- One side of the insulating body of a 1000 V rail terminal. Its twin, turned 180° about z, meets it at y = 0 and must stay shut. Datum: foot centre, mm.
- Encloses a bar 88 x 30 x 5, underside z 37; stud heads 18 square, 4 high, below it at x ±29. Lug palms 34 wide on top.
- Rail 35 wide, face at z 5.5.
- Two latches: nose 20 wide, wings 26.8 wide above z 2.8, top z 8.3, screwdriver tab up to z 13 at x ±52 to ±57, stroke 5 outward; springs 12.5 long from x ±39.5 at z 3.8.
- Two covers: pivots 2.6 at x ±6, z 65.5; barbs 1.2 deep at x ±53, below z 59; skirts land at z 36.5.
- A 25 wide link bar may cross at x ±29. Adjoining blocks line up; 50 of rail per pole.
- Loads: 460 N outward at a bar end; 450 N from a latch.
- 100,000 a year, V-0, light.

Everything enclosed can be laid in sideways, so I open the bed, head sockets and latch channels toward y = 0 and injection mould the half in PA6 V0, with a top slide for the hinge jaws. Six pins on one side and six holes on the other let the same part close on itself, hot-staked. A 4.8 mm head can't pass a 3.6 mm hole or leave the mould, so the pins are moulded straight, 17.2 mm long: the last 5.2 mm hold the 42 mm³ that staking presses into a head 2.4 mm high.

The side wall is 2 mm, its inside 18 from the joint, which leaves a 34 mm palm 1 mm each side. Cheeks 2.5 mm high hold the bar's edges: 460 N on 20 x 2.5 mm is 9 MPa. The pedestal is cored from inside and pocketed from outside, leaving ribs instead of thick lumps.

Ledges under the latch wings take the 450 N. Rigid hooks cover the pivots, and slit jaws beside them spring aside to let the covers in. A grooved panel 29.5 mm wide snaps out for the link bar. A 3.6 mm peg enters the next block's 3.8 mm socket.

CAD program (build123d, mm):

```python
"""Housing half."""

from functools import cache
from math import radians, tan
from build123d import *

DRAFT, PLAY = 0.5, 0.2
SLACK, CHEEK_PLAY, END_PLAY = 0.3, 0.15, 0.25  # a side: across the joint, beside the bar, at its ends
HALF_W, END, WALL_END, STUD_X = 20, 67.6, 59.6, 29
WALL, WEB, RIB = 2, 4, 1.4  # plain side wall, ribbed side wall, ribs
SOLE, FLOOR, SHOULDER, WALL_TOP = 1.5, 10, 36.5, 68.2
SILL_X, SILL = 49, 11.5  # the floor's flat end lies over the end pin
RAIL_X, RAIL_Z, RAIL_LIP = 17.7, 5.5, 4.5  # foot for the top-hat rails EN 60715, 35 x 7.5 and 35 x 15
NOTCH_Z, LEAD_W, LEAD_H = 6.5, 1.3, 0.7  # the notch at the outer face, and the lead-in at its mouth
POCKET, POCKET_LOW, POCKET_TOP = 2.4, 7.6, 34.3
STRUT_X, UPRIGHT_X, FAN_END, LABEL_X, POST_X = 15.5, 33.5, 41.5, 43, 61.6
TOWER_POCKET, FOOT_WINDOW = (0, 8.3, 38.4, 61.2), (40, 51.5, 1.7, 3.3)  # x from, x to, z from, z to
TOWER_X, TOWER_WAIST, WAIST_Y, TOWER_TOP = 9.6, 7.9, 12, 68
MARKER_W, MARKER_Z, SLOT_X, SLOT_L, NOTCH_L = 4.4, 64.4, (3.9, 6.3), 14, 7
PANEL_W, PANEL_Z, DIP_Z, DIP_FLAT, DIP_W = 29.5, 40, 66, 2.6, 8  # break-out panels
PANEL_EDGES = STUD_X - PANEL_W / 2, STUD_X + PANEL_W / 2
RINGS_Z, RING_W, RING_DEPTH, SLIT, PANEL_SLIT_Z, PANEL_SLIT_L = 54.3, 2, 0.3, 1, 60.5, 7
HOLE_D, BOSS_R = 5, 3.8
HUB, UNDER_BAR, CREST = (0, 16.2), (0, 32.8), (0, 60.2)
TOWER_PIN, WEB_PIN, END_PIN = (4.4, 46.7), (22.7, 15), (END - BOSS_R, 8)
HEAD_IN, HEAD_OUT = [(STUD_X + side * 9.7, 30.4) for side in (-1, 1)]
HEAD_PIN, FOOT_IN, FOOT_OUT = (STUD_X, 26.8), (STUD_X, BOSS_R), (56, BOSS_R)
BLIND = [HUB, UNDER_BAR, FOOT_IN, FOOT_OUT]
SOCKETS = [TOWER_PIN, HEAD_IN, HEAD_PIN, HEAD_OUT, WEB_PIN, END_PIN]
PINS = [(-x, z) for x, z in SOCKETS]
PIN_D, PIN_L, RIVET_D, RIVET_H = 3.5, 12, 4.8, 2.4  # pins, hot-staked in the other half's holes
BLIND_DEPTH, CORE_D, BRACE_Z = 5, 2.5, 29.2
PEG, PEG_D, PEG_L, PEG_BOSS_R = (37.2, 5.5), 3.6, 2.5, 3.2  # gangs the block to its neighbour
BAR_L = 88
BAR_W = 30
BAR_T = 5
BAR_Z = 37
HEAD = 18
HEAD_H = 4
CHEEK_X, CHEEK_Z = 24, PANEL_Z - SLIT / 2
BAR_TOP, HEAD_FLOOR, PEDESTAL_X = BAR_Z + BAR_T, BAR_Z - HEAD_H - PLAY, BAR_L / 2 + WALL
HINGE_X, HINGE_Z = HINGE = 6, 65.5
KNUCKLE_Y = 17
PIVOT_D = 2.6
PIVOT_Y = 10.6
MOUTH_X = 4
EYE_R, EYE_Y, EYE_X = 3.2, 14, HINGE_X + 0.5  # a rigid hook over the root of each pivot
JAW_X, JAW_Y, JAW_Z, JAW_SLIT = HINGE_X + PIVOT_D / 2 + PLAY, (-15.6, -9.7), 51.5, 1.3  # keeps it in the hook
CROWN = 77
LEG_X = 60.4
CATCH_X = 53
CATCH_Z = 59
CATCH_W = 10
BARB = 1.2
BARB_L = 4
BARB_RISE = 0.6
LATCH_W = 20
WING_W = 26.8
WING_Z = 2.8
STROKE = 5
NOSE_TOP = 4.7
BELLY_X = 26
LATCH_X, LATCH_BACK, TAIL_END, TAIL_Z, CEILING = RAIL_X + 2.4, 39.5, 54.3, 6.2, 8.4
FINGER_X = 26.3
TOOTH = [(0, 0), (2.4, 0), (1, 1), (0.7, 1)]  # climbs at 35 degrees and holds at 55
TAB_T, TAB_TOP, TAB_LEAN, BLADE = 2.4, 13, 20, 1.4  # a screwdriver is twisted behind the tab
SPRING_L = 12.5
SPRING_Z = 3.8
ROD_D = 2.6
SPRING_SEAT, LEDGE_END = LATCH_BACK + SPRING_L, BELLY_X + STROKE + 1
JOINT = Plane.XZ
FACE = JOINT.offset(HALF_W)
STANDING = (Align.CENTER, Align.CENTER, Align.MIN)


def below_face(depth):
    return FACE.offset(-depth)


def both_sides(points):
    return sorted({(side * x, z) for x, z in points for side in (-1, 1)})


def patch(x0, x1, z0, z1, mode=Mode.ADD):
    """A rectangle between two corners, in the open sketch."""
    add(Pos((x0 + x1) / 2, (z0 + z1) / 2) * Face.make_rect(x1 - x0, z1 - z0), mode=mode)


def rib(start, end, width=RIB, mode=Mode.SUBTRACT):
    """A round-ended strip between two points; it is left standing between the pockets of the open sketch."""
    add(Face(Wire([Edge.make_line(start, end)]).offset_2d(width / 2)), mode=mode)


def leaning(x0, x1):
    """A strip that rises from the latch's tail and leans out past the cable lug, in the open sketch."""
    out = (TAB_TOP - TAIL_Z) * tan(radians(TAB_LEAN))
    add(Face(Wire.make_polygon([(x0, TAIL_Z), (x1, TAIL_Z), (x1 + out, TAB_TOP), (x0 + out, TAB_TOP)])))


def rounded(sketch, radius):
    """The pockets of a sketch with round corners, on both sides."""
    faces = [Face(f.outer_wire().offset_2d(-radius).offset_2d(radius)) for f in sketch.faces() if f.area > 3]
    return faces + [f.mirror(Plane.YZ) for f in faces]


def wall_edge(lift=0):
    """The side wall's top edge from the hinge outward; it dips at each side of the break-out panel."""
    inner, outer = PANEL_EDGES
    flat, ramp = DIP_FLAT / 2, DIP_W / 2
    points = [(HINGE_X + 1.5, HINGE_Z - 2.9), (inner - flat, DIP_Z), (inner + flat, DIP_Z), (inner + ramp, WALL_TOP),
              (outer - ramp, WALL_TOP), (outer - flat, DIP_Z), (outer + flat, DIP_Z), (outer + ramp, WALL_TOP)]
    return [(x, z + lift) for x, z in points]


def side_pockets():
    """Between the rim, the bosses and the fan of ribs on the outer face."""
    with BuildSketch() as pockets:
        patch(0, FAN_END, POCKET_LOW, POCKET_TOP)
        patch(UPRIGHT_X, LABEL_X, 0, FLOOR - 0.4, Mode.SUBTRACT)
        patch(*TOWER_POCKET)
        patch(POST_X, END - SOLE, END_PIN[1], POCKET_TOP)
        patch(RAIL_X + RIB, FOOT_IN[0], SOLE, POCKET_LOW - RIB)
        patch(FOOT_IN[0], PEG[0] - 1, SOLE, PEG[1])
        patch(PEG[0] + 1, FOOT_OUT[0], SOLE, CEILING)
        for start, end in [((0, 0), CREST), (HUB, HEAD_IN), (HUB, WEB_PIN), (WEB_PIN, (STRUT_X, POCKET_LOW)), (WEB_PIN, FOOT_IN),
                           (WEB_PIN, HEAD_PIN), (HEAD_PIN, HEAD_IN), (HEAD_PIN, HEAD_OUT), (FOOT_IN, PEG),
                           ((UPRIGHT_X, PEG[1]), (UPRIGHT_X, HEAD_PIN[1] + 2)), (TOWER_PIN, (TOWER_X, TOWER_PIN[1]))]:
            rib(start, end)
        with Locations(CREST, *SOCKETS, *BLIND):
            Circle(HOLE_D / 2 + SOLE, mode=Mode.SUBTRACT)
        with Locations(PEG):
            Circle(PEG_BOSS_R, mode=Mode.SUBTRACT)
    return rounded(pockets.sketch, 0.5)


def inner_cells():
    """Cores in the pedestal and the tower; their ribs brace the stud pockets"""
    with BuildSketch() as cells:
        Polygon((0, POCKET_LOW), (STRUT_X, POCKET_LOW), (RAIL_X, FLOOR), (0, FLOOR), align=None)
        patch(0, BAR_L / 2, FLOOR, BAR_Z - WALL)
        patch(0, EYE_X - 1.1, TOWER_PIN[1], CREST[1])
        with Locations((STUD_X, BAR_Z)):
            Rectangle(HEAD + 2 * (WALL + SLACK), 2 * (BAR_Z - BRACE_Z), mode=Mode.SUBTRACT)
        for start, end in [((0, 0), CREST), ((0, BRACE_Z), (PEDESTAL_X, BRACE_Z)), (HEAD_PIN, WEB_PIN),
                           (HEAD_PIN, (LATCH_BACK, FLOOR))]:
            rib(start, end, WALL)
        rib(WEB_PIN, (WEB_PIN[0], FLOOR), 3.5)
        with Locations(CREST, *SOCKETS):
            Circle(BOSS_R, mode=Mode.SUBTRACT)
    return rounded(cells.sketch, 1.2)


@cache
def half_body():
    """The housing half with all that opens toward the joint."""
    foot = [(0, RAIL_Z), (RAIL_X, RAIL_Z), (RAIL_X, LEAD_H), (RAIL_X + LEAD_W, 0), (FOOT_OUT[0], 0), (END, END_PIN[1])]
    cells = [JOINT * cell for cell in inner_cells()]
    with BuildPart() as body:
        with BuildSketch(FACE) as outline:  # side wall
            Polygon(*foot, (END, SHOULDER), (WALL_END, SHOULDER), (WALL_END, WALL_TOP), *wall_edge()[::-1],
                    (HINGE_X, MARKER_Z), (0, MARKER_Z), align=None)
            rib(FOOT_OUT, END_PIN, 2 * BOSS_R, Mode.ADD)
            mirror(about=Plane.YZ)
        extrude(amount=-WALL)
        with BuildSketch(below_face(WALL)):  # end posts
            patch(LEG_X, END, END_PIN[1], SHOULDER)
            mirror(about=Plane.YZ)
        extrude(amount=WALL - WEB, taper=DRAFT)
        with BuildSketch(below_face(WALL)):  # foot
            add(outline.sketch_local)
            patch(-END, END, FLOOR, CROWN, Mode.SUBTRACT)
            patch(SILL_X, END, FLOOR, SILL)
            mirror(about=Plane.YZ)
        extrude(amount=HALF_W - WALL, dir=(0, 1, 0), taper=DRAFT)
        with BuildSketch(below_face(WALL)):  # pedestal and tower
            patch(-PEDESTAL_X, PEDESTAL_X, CEILING, CHEEK_Z)
            patch(-CHEEK_X, CHEEK_X, BAR_Z, BAR_TOP, Mode.SUBTRACT)
            patch(-TOWER_X, TOWER_X, FLOOR, TOWER_TOP)
        extrude(amount=HALF_W - WALL, dir=(0, 1, 0), taper=DRAFT)
        with BuildSketch(Plane.XY.offset(BAR_TOP)):  # the tower is waisted to clear the spanner
            with BuildLine():
                ThreePointArc((TOWER_X, -WAIST_Y), (TOWER_WAIST, 0), (TOWER_X, WAIST_Y))
                Line((TOWER_X, WAIST_Y), (TOWER_X, -WAIST_Y))
            make_face()
            mirror(about=Plane.YZ)
        extrude(amount=TOWER_TOP, dir=(0, 0, 1), mode=Mode.SUBTRACT)
        with BuildSketch(FACE):  # flat lands for the faces and edges of the rail's lips
            patch(RAIL_X - RAIL_LIP, RAIL_X + 1, RAIL_Z, NOTCH_Z)
            patch(RAIL_X, RAIL_X + 1, WING_Z, RAIL_Z)
            mirror(about=Plane.YZ)
        extrude(amount=HALF_W, dir=(0, 1, 0))
        with BuildSketch(below_face(WALL)):  # hooks of the hinges
            with Locations(*both_sides([HINGE])):
                Circle(EYE_R)
            patch(-EYE_X - PLAY, EYE_X + PLAY, HINGE_Z, CROWN, Mode.INTERSECT)
        extrude(amount=EYE_Y + WALL - HALF_W)

        def core(depth):
            extrude(amount=depth, dir=(0, -1, 0), taper=DRAFT, mode=Mode.SUBTRACT)

        extrude(cells, HALF_W - WEB, dir=(0, -1, 0), taper=DRAFT, mode=Mode.SUBTRACT)
        with BuildSketch(JOINT):  # the bed's draft wedges the bar; its cheeks take the spanner's torque
            patch(-BAR_L / 2 - END_PLAY, BAR_L / 2 + END_PLAY, BAR_Z - PLAY / 2, BAR_TOP + PLAY / 2)
        core(BAR_W / 2 + CHEEK_PLAY)
        with BuildSketch(JOINT):  # square sockets for the stud heads
            patch(STUD_X - HEAD / 2 - SLACK, STUD_X + HEAD / 2 + SLACK, HEAD_FLOOR, BAR_TOP)
            patch(HEAD_IN[0] + BOSS_R, HEAD_OUT[0] - BOSS_R, HEAD_PIN[1] + BOSS_R, BAR_Z)
            mirror(about=Plane.YZ)
        core(HEAD / 2 + SLACK)
        with BuildSketch(JOINT):  # channels for the latches, with spring seat, ledge and the detent's ridge
            Polygon((LATCH_X, SOLE), (FOOT_OUT[0], SOLE), (TAIL_END + STROKE, 3.2), (TAIL_END + STROKE, CEILING),
                    (LATCH_X, CEILING), align=None)
            patch(SPRING_SEAT, SPRING_SEAT + WALL, 0, TAIL_Z - PLAY / 2, Mode.SUBTRACT)
            patch(RAIL_X, LEDGE_END, 0, WING_Z - PLAY / 2, Mode.SUBTRACT)
            with Locations((FINGER_X + STROKE + TOOTH[-1][0], CEILING)):
                Polygon(*TOOTH, rotation=180, align=None, mode=Mode.SUBTRACT)
            mirror(about=Plane.YZ)
        core(HALF_W - WEB)
        with BuildSketch(JOINT):  # way for the latch's nose, between the ledges that carry its wings
            patch(RAIL_X - 1, LEDGE_END + SLACK, -1, NOSE_TOP + PLAY / 2)
            mirror(about=Plane.YZ)
        core(LATCH_W / 2 + SLACK)
        with BuildSketch(JOINT):  # window for the latch's tab; its end stops the stroke
            leaning(TAIL_END - TAB_T - BLADE, TAIL_END + STROKE)
            mirror(about=Plane.YZ)
        core(WING_W / 2 + SLACK)
        for side in (-1, 1):  # the spring's rod runs through the seat, whose edge leads the spring in
            with Locations((side * (SPRING_SEAT + WALL / 2), 0, SPRING_Z)):
                Cylinder(ROD_D / 2 + SLACK, 2 * WALL, rotation=(0, 90, 0), mode=Mode.SUBTRACT)
            with Locations((side * SPRING_SEAT, 0, SOLE + PLAY / 2)):
                Box(1, 1, TAIL_Z - SOLE, rotation=(0, 0, 45), align=STANDING, mode=Mode.SUBTRACT)
        with BuildSketch(JOINT), Locations(*SOCKETS):  # sockets for the other half's pins
            Circle((PIN_D + PLAY / 2) / 2)
        core(PIN_L + 1)
        with BuildSketch(JOINT):  # marker slots
            patch(*SLOT_X, MARKER_Z - 2, CROWN)
            mirror(about=Plane.YZ)
        core(SLOT_L / 2)
        with BuildSketch(JOINT):  # nail notch for the marker
            patch(-HINGE_X, HINGE_X, TOWER_TOP - 1, CROWN)
        core(NOTCH_L / 2)
        with BuildSketch(below_face(WALL)):  # bosses behind the blind holes
            with Locations(*both_sides(BLIND)):
                Circle(BOSS_R - PLAY)
        extrude(amount=WING_W / 2 + SLACK + WALL - HALF_W, taper=DRAFT)
        with BuildSketch(below_face(WALL)), Locations(PEG):
            Circle(PEG_BOSS_R)
        extrude(amount=-PEG_L - 0.5)
        for side in (-1, 1):  # recesses for the covers' barbs
            with BuildSketch(Plane.YZ.offset(side * CATCH_X)), Locations((WALL - HALF_W, CATCH_Z)):
                Polygon((0, 0), (-BARB, -BARB_RISE), (-BARB, -BARB_L), (0, -BARB_L - BARB_RISE), align=None)
            extrude(amount=CATCH_W / 2 + 0.5, both=True, mode=Mode.SUBTRACT)
    return body.part


@cache
def half_relief():
    """All that is sunk into the housing half from its outer face."""
    pockets = [FACE * pocket for pocket in side_pockets()]
    behind_heads = [p for p in pockets if p.center().Z > HEAD_PIN[1] and abs(p.center().X) > HEAD_IN[0]]
    with BuildPart() as relief:

        def sink(depth, taper=0):
            extrude(amount=depth, dir=(0, 1, 0), taper=taper)

        extrude(pockets, POCKET, dir=(0, 1, 0), taper=2 * DRAFT)
        extrude(behind_heads, HALF_W - PIN_L, dir=(0, 1, 0), taper=2 * DRAFT)
        for points, size, depth in [(both_sides(BLIND), HOLE_D, BLIND_DEPTH), (SOCKETS + PINS, HOLE_D, HALF_W - PIN_L),
                                    ([CREST, PINS[0]], HOLE_D, HALF_W - WALL), (PINS[1:], CORE_D, HALF_W - WALL)]:
            with BuildSketch(FACE), Locations(*points):
                Circle(size / 2)
            sink(depth, DRAFT)
        with BuildSketch(FACE):  # the rail's lands end behind the rim
            patch(-RAIL_X, RAIL_X, WING_Z, NOTCH_Z)
        sink(POCKET / 2)
        with BuildSketch(FACE), Locations(PEG):  # socket for the neighbour's peg
            Circle((PEG_D + PLAY) / 2)
        sink(PEG_L + 1, DRAFT)
        with BuildSketch(below_face(POCKET)):  # windows into the latch channels
            patch(*FOOT_WINDOW)
            mirror(about=Plane.YZ)
        sink(WEB - POCKET)
        with BuildSketch(FACE):  # rings on the break-out panels, and label fields
            with Locations((STUD_X, RINGS_Z)):
                for ring in range(7, 0, -1):
                    Circle(ring * RING_W, mode=Mode.ADD if ring % 2 else Mode.SUBTRACT)
                Rectangle(PANEL_W - 6, PANEL_W - 6, mode=Mode.INTERSECT)
            patch(LABEL_X, WALL_END, FLOOR, POCKET_TOP)
            mirror(about=Plane.YZ)
        sink(RING_DEPTH)
        with BuildSketch(FACE):  # break lines
            for out, mode in [(SLIT / 2, Mode.ADD), (-SLIT / 2, Mode.SUBTRACT)]:
                patch(PANEL_EDGES[0] - out, PANEL_EDGES[1] + out, PANEL_Z - out, DIP_Z, mode)
            mirror(about=Plane.YZ)
        sink(WALL / 2)
        with BuildSketch(FACE), Locations(*both_sides([(x, PANEL_SLIT_Z) for x in PANEL_EDGES])):  # slits
            Rectangle(SLIT, PANEL_SLIT_L)
        sink(WALL)
        with BuildSketch(FACE):  # marker groove; its bevelled edges clear the open cover
            Polygon((0, MARKER_Z), (MARKER_W / 2, MARKER_Z), (MARKER_W / 2, TOWER_TOP - 0.7), (MOUTH_X, TOWER_TOP),
                    (MOUTH_X, TOWER_TOP + 1), (0, TOWER_TOP + 1), align=None)
            mirror(about=Plane.YZ)
        sink(HALF_W, DRAFT)
        with BuildSketch(FACE):  # room for the covers' knuckles
            Polygon((0, MARKER_Z), (HINGE_X, MARKER_Z), *wall_edge()[:2], (TOWER_X, TOWER_TOP + 1), (0, TOWER_TOP + 1), align=None)
            with Locations(HINGE):
                Circle(EYE_R)
            mirror(about=Plane.YZ)
        sink(HALF_W - KNUCKLE_Y + PLAY)
        with BuildSketch(FACE), Locations(*both_sides([HINGE])):  # seats for the pivots
            Circle((PIVOT_D + PLAY) / 2)
        sink(HALF_W - EYE_Y + 1)
    return relief.part


@cache
def jaw_slits():
    """Slits from the tower's top, which free the spring jaws of the hinges and make room for the cams."""
    with BuildPart() as slits:
        with BuildSketch(Plane.XY.offset(TOWER_TOP + 1)):
            patch(EYE_X, TOWER_X + 1, JAW_Y[0] - JAW_SLIT, JAW_Y[1] + JAW_SLIT)
            patch(MOUTH_X, JAW_X, -EYE_Y, 2 * PLAY - PIVOT_Y)
            patch(JAW_X, TOWER_X + 1, *JAW_Y, Mode.SUBTRACT)
            mirror(about=Plane.YZ)
        extrude(amount=TOWER_TOP + 1 - JAW_Z, dir=(0, 0, -1), taper=DRAFT)
    return slits.part


@cache
def half_pins(stub=0):
    """What stands out on the left side: the peg, and the pins with their heads, or with the stub that makes these."""
    with BuildPart() as pins:
        with BuildSketch(FACE), Locations((-PEG[0], PEG[1])):
            Circle(PEG_D / 2)
        extrude(amount=PEG_L)
        with BuildSketch(JOINT), Locations(*PINS):
            Circle(PIN_D / 2)
        extrude(amount=-PIN_L - stub, taper=DRAFT)
        if not stub:
            with BuildSketch(JOINT.offset(-PIN_L)), Locations(*PINS):
                Circle(RIVET_D / 2)
            extrude(amount=-RIVET_H)
        rims = pins.edges().group_by(Axis.Y)
        chamfer(rims[0] + rims[-1], 0.4)
    return pins.part


stub = 5.2  # the pins are moulded straight; hot-staking turns this length into their heads

body, relief, slits, pins = half_body(), half_relief(), jaw_slits(), half_pins(stub)
with BuildPart() as half:
    add(body)
    add(relief, mode=Mode.SUBTRACT)
    add(slits, mode=Mode.SUBTRACT)
    add(pins)

result = half.part
```
